A laser scanner and the post of its sun roof stand on a robot's 2 mm steel deck. If the deck gives way under a knock, the scanner's aim is lost. Something under the deck must spread the load. Datum: the scanner's middle; x runs across the robot and y along it.

- Scanner screws: M4 at x = ±22, y = 0.
- Post screws: M4 at (−27, 60) and (−39, 48), under a 25 mm square post centred at (−33, 54).
- All four screws enter from below, through the deck.
- A cable gland hangs under the deck at (0, 51). It is 28 mm across its corners and must come out without loosening the scanner.
- Load: a person's push of 200 N, 82 mm above the deck.
- Room under the deck: frame tubes at x = −76, y = −19 and y = 91.
- Damp air. Two per robot, 100 a year.

One plate under both scanner and post ties their screws together and carries a knock into a wider piece of deck. It measures 100 × 100 mm and sits off-centre, from x = −65 to 35 and y = −15 to 85. That takes in all four screws and leaves 4 mm or more to the frame tubes.

Bending stiffness goes with the cube of thickness. The deck alone counts 2³ = 8; with a loose 4 mm plate under it the sum is 8 + 64 = 72, nine times as much. Steel is the cheap way to that stiffness, and weight matters little in a piece this small.

It is a flat laser-cut blank of S235 with 4.5 mm holes for the M4 screws. A 34 mm opening clears the gland's 28 mm corners all round. Corners are rounded to 10 mm. The plate is tumbled to take off the sharp edges, then zinc plated.

CAD program (build123d, mm):

```python
"""Doubler. Lies under the deck, and spreads a knock on the scanner or its roof."""

from build123d import *

Z = Vector(0, 0, 1)
SIDES = (1, -1)  # right, left
CLEAR = {3: 3.4, 4: 4.5, 5: 5.5, 6: 6.6, 8: 9.0, 10: 11.0}  # ISO 273 medium
SMALL_GLAND = 20
HEAVY = 4
SCANNER_SCREWS = 44
SCANNER_WAY = (0, 51)
ROOF_POST_AT = (-33, 54)
ROOF_POST_SCREW = 6
DOUBLER, DOUBLER_AT = (100, 100), (-15, 35)


def at(point, out=Z, across=None):
    """A place at point whose own z points along out, and whose own x along across."""
    return Location(Plane(Vector(point), x_dir=across, z_dir=out))


def drill(d, points, depth, out=Z):
    with Locations(*[at(point, out) for point in points]):
        Hole(d / 2, depth)


SCANNER_HOLES = [(s * SCANNER_SCREWS / 2, 0) for s in SIDES]
POST_HOLES = [(s * ROOF_POST_SCREW, s * ROOF_POST_SCREW) for s in SIDES]
ROOF_HOLES = [(ROOF_POST_AT[0] + x, ROOF_POST_AT[1] + y) for x, y in POST_HOLES]

with BuildPart() as plate:
    with BuildSketch():
        with Locations(DOUBLER_AT):
            RectangleRounded(*DOUBLER, 10)
    extrude(amount=-HEAVY)
    drill(CLEAR[4], SCANNER_HOLES + ROOF_HOLES, HEAVY)
    drill(SMALL_GLAND + 14, [SCANNER_WAY], HEAVY)

result = plate.part
```
